This shaft tilts a 6.5 kg camera head, and the head's leads pass through it. Zero is its middle, plus is left; "up" is with the head level.

- Bearings 6804, 20 × 32 × 7, at ±69 to ±76; lip seals on 20 at ±79 to ±84.
- Worm wheel: bore 25.02, 8 × 7 × 18 key, from 17 to 43. It gives up to 24 N m.
- Encoder ring: bore 25, -68 to -53.
- Two cheeks carry the head: bore 20.02, ±93 to ±106, each with a square-ended 6 × 6 × 12 key. Caps close them at ±113.
- Leads: a plug 7 across and 12 long, with its bundle, comes down the right cheek at -100 and must leave downward between encoder and worm wheel. It is threaded with the right cap off.

The ends see damp air. 100 a year.

Damp ends and running seals call for stainless steel; 303 turns well. The seats are ground.

The middle is 25 mm for wheel and encoder, and the ends are 20 mm. A collar of 30 mm at 12 to 17 and a circlip groove at 43 hold the worm wheel. Grooves at ±106 hold the cheeks. The shoulders at ±69 are eased to 23.5 mm, so they touch only the bearings' inner rings.

Only the right half is hollow, with an 11 mm bore up to -12. The plug enters through a 10 mm hole on top at -100, is steered through the open end, and is drawn out of a slot below, 10 mm wide and 30 long. The leads bend over hole and slot and rub at the slot whenever the head tilts, and sharp edges would cut into them: so the slot's edges and the hole's inner edge are rounded to 0.5 mm. With half the peak, 12 N m, the section at the top hole is the weakest: 3 × 12,000 / (32 × 4.5²) = 56 MPa.

The cheeks' keyways run out of the shaft's ends, so the square keys bear over their whole length. The price is a web of only 1 mm between the right keyway and the bore.

The model, in CadQuery:

```python
"""Tilt shaft, drawn along Z: +Z is left, and -X is up with the head level."""

import cadquery as cq

CHEEK_X = (93, 113)
CAP_DEPTH = 7
HEAD_CABLE_X = 100
HEAD_CABLE_D = 10
SHAFT_BORE = 11
WHEEL_KEY = (8, 7, 18, 25)  # DIN 6885
UPRIGHT_X = (69, 84)
SHAFT_X, SHAFT_COLLAR, SHAFT_GROOVES, CLIP_W = 110, (12, 17), ((23.9, 43, 25), (19, CHEEK_X[1] - CAP_DEPTH, 20)), 1.3  # DIN 471: groove, its start, shaft
WHEEL_GROOVE, CHEEK_GROOVE = ([(over, z), (d, z), (d, z + CLIP_W), (over, z + CLIP_W)] for d, z, over in SHAFT_GROOVES)
SHAFT_END = [(25, UPRIGHT_X[0] - 1), (23.5, UPRIGHT_X[0]), (20, UPRIGHT_X[0]), *CHEEK_GROOVE, (20, SHAFT_X, 0.8)]
TILT_SHAFT = [(SHAFT_BORE, -SHAFT_X, 0.5), *((d, -z, *edge) for d, z, *edge in SHAFT_END[::-1]), (25, SHAFT_COLLAR[0]), *((30, z, 0.3) for z in SHAFT_COLLAR), (25, SHAFT_COLLAR[1]),
              *WHEEL_GROOVE, *SHAFT_END, (0, SHAFT_X), (0, -12), (SHAFT_BORE, -12)]
WHEEL_KEY_X = 30
SHAFT_SLOT = (-28, 30)
LEAD_EDGE = 0.5  # rounding where the leads bend and rub: the slot's edges and the top hole's inner edge
CHEEK_KEYWAY, CHEEK_KEYWAY_X = (6, 6, 24, 20), 103  # it runs out of the shaft's end, so that a square-ended key bears over the whole hub
KEY_DEPTH = {5: 3.0, 6: 3.5, 8: 4.0}


def broken(profile):
    """A turned profile as (radius, z), with its chamfers drawn out."""
    corners, out = [cq.Vector(p[0] / 2, p[1]) for p in profile], []
    for k, (corner, given) in enumerate(zip(corners, profile)):
        ways = (corners[k - 1], corners[(k + 1) % len(corners)]) if len(given) > 2 else ()
        out += [corner + (other - corner).normalized() * given[2] for other in ways] or [corner]
    return [(p.x, p.y) for p in out]


def turned(profile):
    # drawn on YZ, which keeps the turned faces' seam clear of the rounded edges
    return cq.Workplane("YZ").polyline(broken(profile)).close().revolve(360, (0, 0, 0), (0, 1, 0))


SIDES = (1, -1)


def keyway(key, z):
    """The seat of a key in a shaft along Z: on its +x side."""
    floor = key[3] / 2 - KEY_DEPTH[key[0]]
    return cq.Workplane("YZ", origin=(floor, 0, z)).slot2D(key[2], key[0], 90).extrude(key[1])


def is_lead_edge(edge):
    p = edge.positionAt(0.5)
    on_slot = p.x > 1 and abs(p.z - SHAFT_SLOT[0]) < SHAFT_SLOT[1]
    on_hole = -SHAFT_BORE / 2 - 0.5 < p.x < -1  # the inner one
    return on_slot or on_hole


def make_tilt_shaft():
    """Its right half is hollow: the head's harness comes down the cheek into the cross hole, is steered through the shaft's open end, and is drawn out of the slot."""
    shaft = turned(TILT_SHAFT).cut(keyway(WHEEL_KEY, WHEEL_KEY_X))
    for side in SIDES:
        shaft = shaft.cut(keyway(CHEEK_KEYWAY, side * CHEEK_KEYWAY_X))
    slot = cq.Workplane("YZ", origin=(0, 0, SHAFT_SLOT[0])).slot2D(SHAFT_SLOT[1], HEAD_CABLE_D, 90).extrude(15)
    hole = cq.Workplane("ZY", origin=(0, 0, -HEAD_CABLE_X)).circle(HEAD_CABLE_D / 2).extrude(10)
    shaft = shaft.cut(slot).cut(hole)
    return shaft.edges("not |X").filter(is_lead_edge).fillet(LEAD_EDGE)


result = make_tilt_shaft()
```
